Two long beams, one on each side, hold up the ends of a transport robot's deck. They also have to fill a slot in its plastic cover, so that nobody can reach in while the deck is raised.

Datum: the plane under the deck, and the robot's middle. The deck rests on the beam's upper edge. Two cross members, 10 mm thick, meet the beam's inner face at x = ±194. Each ends in a tongue 30 mm high and 6 mm long, centred 35 mm below the datum.

The slot in the cover runs to x = ±355 and is 16 mm wide. With the deck raised, the cover's underside lies 68.3 mm below the datum; the beam must still reach below it.

The deck presses on the beam at x = 350 with up to 6 kN. 800 beams a year.

The cover sets the height: the beam must reach 68.3 mm below the deck, so it is 70 mm high. It is 700 mm long and 6 thick, which leaves 5 mm to the slot at the sides and ends, too narrow for a finger.

The load acts 156 mm beyond the cross member, giving 936 N m. The tongues pass through slots of 10.2 × 30.2 mm at mid-height, where they cost only 8% of the bending strength. The section modulus left is 4,506 mm³, so the stress is 208 MPa. S235 would have a margin of 1.1 to yield; S355 has 1.7.

The beam is a flat laser-cut strip with 3 mm corners. The slots set its place along the robot and its height, so it needs no jig marks before it is welded to the tongues.

The part in CadQuery (millimetres):

```python
"""Deck beam, drawn lying flat: x runs along the robot, and y up from the plane under the deck."""

import cadquery as cq

TAB_PLAY = 0.2
RING_FLATS = 378
BEAM_X = 350
BEAM_H = 70
BEAM_T = 6
BEAM_TAB = 30
CROSS_BEAM_T = 10  # the cross members' thickness; their inner faces stand RING_FLATS apart
SIDES = (1, -1)  # front, rear

result = (
    cq.Workplane("XY", origin=(0, -BEAM_H / 2, 0))
    .rect(2 * BEAM_X, BEAM_H)
    .extrude(BEAM_T)
    .edges("|Z")
    .fillet(3)
    .pushPoints([(e * (RING_FLATS + CROSS_BEAM_T) / 2, 0) for e in SIDES])
    .rect(CROSS_BEAM_T + TAB_PLAY, BEAM_TAB + TAB_PLAY)
    .cutThruAll()
)
```
